We need the rod that ties a toy truck's axle module together crosswise. It is pushed by hand through a row of up to eight elements on an 8 mm pitch, 63.8 mm over the outer faces, and may stand out by 1 mm at most. Most of the elements have a cross-shaped hole, 4.75 mm across with slots 1.75 mm wide. The rod must grip these, so that none turns or walks. A few have round 5.1 mm holes, which it only passes through. It doesn't rotate in use.

The worst load comes when somebody lifts the truck by its lead, which is lashed to the rod's middle: 15 N halfway between two elements 40 mm apart. It is used indoors and dry. One truck is built a year, and it takes twelve.

The load is a bending one: 15 N in the middle of 40 mm gives 15 × 40 / 4 = 150 N mm. A cross 4.8 mm over its ribs, each 1.8 mm wide, has a section modulus of about 7 mm³, so it sees 21 MPa. Printed PA12 bears about 48 MPa along its layers, so metal isn't needed. The rod is printed lying down, so that the layers run along it.

Both rib width and diameter are 0.05 mm over the holes, which gives the grip. The ribs' inner corners have a 0.45 mm radius. The section is the same all along, so the rod goes in from either end. At 63.8 mm it lies flush with the row. Each end is bevelled at 45° for 0.6 mm, down to 3.6 mm across, to find each hole in turn.

The model, in build123d:

```python
"""Axle 8."""

import functools
from build123d import *

P = 8  # stud and hole pitch
GAP = 0.1  # every element stays this far inside its grid cell
AXLE_D, RIB, RIB_ROOT = 4.8, 1.8, 0.45
LEAD = 0.3  # lead-in chamfers


def axle_l(length):
    return length * P - 2 * GAP


@functools.cache
def cross(less=0.0):
    """Section of a Technic cross axle; less is the grip of a hole for it."""
    with BuildSketch() as section:
        Rectangle(2 * AXLE_D, RIB - less)
        Rectangle(RIB - less, 2 * AXLE_D)
        fillet([corner for corner in section.vertices() if Vector(corner).length < RIB], RIB_ROOT)
        Circle((AXLE_D - less) / 2, mode=Mode.INTERSECT)
    return section.sketch


def turned(*points):
    """The solid that a profile of (radius, z) sweeps about Z."""
    with BuildPart() as part:
        with BuildSketch(Plane.XZ):
            with BuildLine():
                Polyline(*points, close=True)
            make_face()
        revolve(axis=Axis.Z)
    return part.part


length = 8

half, r = axle_l(length) / 2, AXLE_D / 2
with BuildPart() as part:
    extrude(cross(), amount=half, both=True)
    add(turned((0, -half), (r - 2 * LEAD, -half), (r + LEAD, 3 * LEAD - half), (r + LEAD, half - 3 * LEAD), (r - 2 * LEAD, half), (0, half)), mode=Mode.INTERSECT)

result = part.part
```
